This plate is the upper deck of a small quadcopter. It closes over four arm roots and runs back to the tail.

- Datum: the middle of the rotors, tail toward +y.
- Below it: arms 4 mm thick, flat against its underside.
- Posts on top, M3 screws from below: (±13.5, ±22) and (±10, 61.5).
- Knurled M3 press nuts, for a 4.2 mm hole, sit on top at (±5.0, ±17.8).
- Flight stack: M2 screws at (±10, ±10).
- Video transmitter centred at y = 41, on either a 20 × 20 or a 25.5 × 25.5 mm M2 pattern. Any screw head over an arm must lie flush.
- Load: 6 N up at each motor, 60.8 mm outboard of the post on its arm.
- Quantity: 300 a year. Dry use, with bare boards just above.

Most of this plate is a hole pattern, so a routed sheet suits it: 2 mm phenolic laminate, which also insulates under the boards. It measures about 93 × 37 mm.

When a motor lifts, its arm bears up against the plate's outer edge while the press nut holds the root, with 6 × 56.2 / 14.1 = 24 N, as the edge lies some 4.6 mm outboard of the post. Were the arm to pivot at the post itself, the nut would have to hold 6 × 60.8 / 9.5 = 38 N. The outline therefore swells round the four arm posts and narrows between them.

Both transmitter patterns are drilled. The front pair of the wide one, at (±12.75, 28.25), falls over the arm roots. Those two holes are countersunk to 3.8 mm from below, 0.8 mm deep, so that their screws lie flush with the face that clamps the arms. Their screws can only be driven with the rear arms out. The plate is routed underside up for these sinks. Diamond windows of 11 and 12 mm lighten the middle and the tail.

CAD program (build123d, mm):

```python
"""Rear plate."""

import math
from build123d import *

MOTOR_X, MOTOR_Y = 68, 49  # the motor axes
POST_X, POST_Y = 13.5, 22  # the four posts on top of this plate, over the arm roots
TAIL_X, TAIL_Y = 10, 61.5
PLATE_T = 2
ARM_ANGLE = math.degrees(math.atan2(MOTOR_Y - POST_Y, MOTOR_X - POST_X))
ARM_SPAN = math.hypot(MOTOR_X - POST_X, MOTOR_Y - POST_Y)
CORNERS = [(1, -1), (-1, -1), (-1, 1), (1, 1)]  # front left, front right, rear right, rear left
SIDES = (1, -1)
M2_CLEAR, M3_CLEAR = 2.2, 3.2
M2_FLAT_HEAD = 3.8
PRESS_NUT_HOLE = 4.2
ROOT_SLOT = 9.5  # from the arm bolt to the screw that the slotted root slides past
REAR_FLANK = [(6, -24, 6), (15, -28.5, 3), (19, -22.5, 3), (15, -14, 8), (15, 14, 8), (19, 22, 3), (15.5, 27, 4), (15.5, 31, 4), (12.8, 41, 14),
              (15.5, 52, 4), (15.5, 57, 3), (13.5, 65.5, 3), (4, 64, 5)]
REAR_WINDOW, BELLY_WINDOW = 12, 11
STACK_PITCH = 20
VTX_Y = 41
VTX_PITCHES = (20, 25.5)


def outline(corners):
    """A flat face through corners (x, y, radius)."""
    points, turns = [Vector(x, y) for x, y, _ in corners], []
    for k, (here, (_, _, radius)) in enumerate(zip(points, corners)):
        back, ahead = (points[k - 1] - here).normalized(), (points[(k + 1) % len(points)] - here).normalized()
        half = math.radians(back.get_angle(ahead)) / 2
        run, inset = radius / math.tan(half), radius / math.sin(half) - radius
        turns.append((here + back * run, here + (back + ahead).normalized() * inset, here + ahead * run) if radius else (here,))
    edges = []
    for turn, following in zip(turns, turns[1:] + turns[:1]):
        if len(turn) == 3:
            edges.append(Edge.make_three_point_arc(*turn))
        edges.append(Edge.make_line(turn[-1], following[0]))
    face = Face(Wire(edges))
    return face if face.normal_at().Z > 0 else -face


def both_x(half):
    return half + [(-x, y, r) for x, y, r in reversed(half)]


def pair(x, y):
    return [(side * x, y) for side in SIDES]


def four(x, y, about_y=0):
    return [(sx * x, about_y + sy * y) for sx, sy in CORNERS]


def arm_place(sx, sy, z=0):
    return Pos(sx * MOTOR_X, sy * MOTOR_Y, z) * Rot(0, 0, sy * (ARM_ANGLE if sx > 0 else 180 - ARM_ANGLE))


def on_arm(sx, sy, along, across=0, z=0):
    """A point of that arm; across counts toward the nose on a front arm, toward the tail on a rear one."""
    return tuple((arm_place(sx, sy, z) * Pos(along, sx * sy * across)).position)


ARM_POSTS = four(POST_X, POST_Y)
TAIL_POSTS = pair(TAIL_X, TAIL_Y)
ROOT_SCREWS = [on_arm(sx, sy, -ARM_SPAN - ROOT_SLOT)[:2] for sx, sy in CORNERS]
STACK_SCREWS = four(STACK_PITCH / 2, STACK_PITCH / 2)
VTX_SCREWS = four(VTX_PITCHES[0] / 2, VTX_PITCHES[0] / 2, VTX_Y)

wide = VTX_PITCHES[1] / 2
with BuildPart() as plate:
    with BuildSketch():
        add(outline(both_x(REAR_FLANK)))
        RectangleRounded(BELLY_WINDOW, BELLY_WINDOW, 2, rotation=45, mode=Mode.SUBTRACT)
        with Locations((0, VTX_Y)):
            RectangleRounded(REAR_WINDOW, REAR_WINDOW, 2, rotation=45, mode=Mode.SUBTRACT)
    extrude(amount=PLATE_T)
    with Locations(*ARM_POSTS, *TAIL_POSTS):
        Hole(M3_CLEAR / 2)
    with Locations(*ROOT_SCREWS):
        Hole(PRESS_NUT_HOLE / 2)
    with Locations(*STACK_SCREWS, *VTX_SCREWS, *pair(wide, VTX_Y + wide)):
        Hole(M2_CLEAR / 2)
    with Locations(*[Pos(x, y) * Rot(180, 0, 0) for x, y in pair(wide, VTX_Y - wide)]):  # over the arm roots, the wide pattern's screws lie flush
        CounterSinkHole(M2_CLEAR / 2, M2_FLAT_HEAD / 2, counter_sink_angle=90)

result = plate.part
```
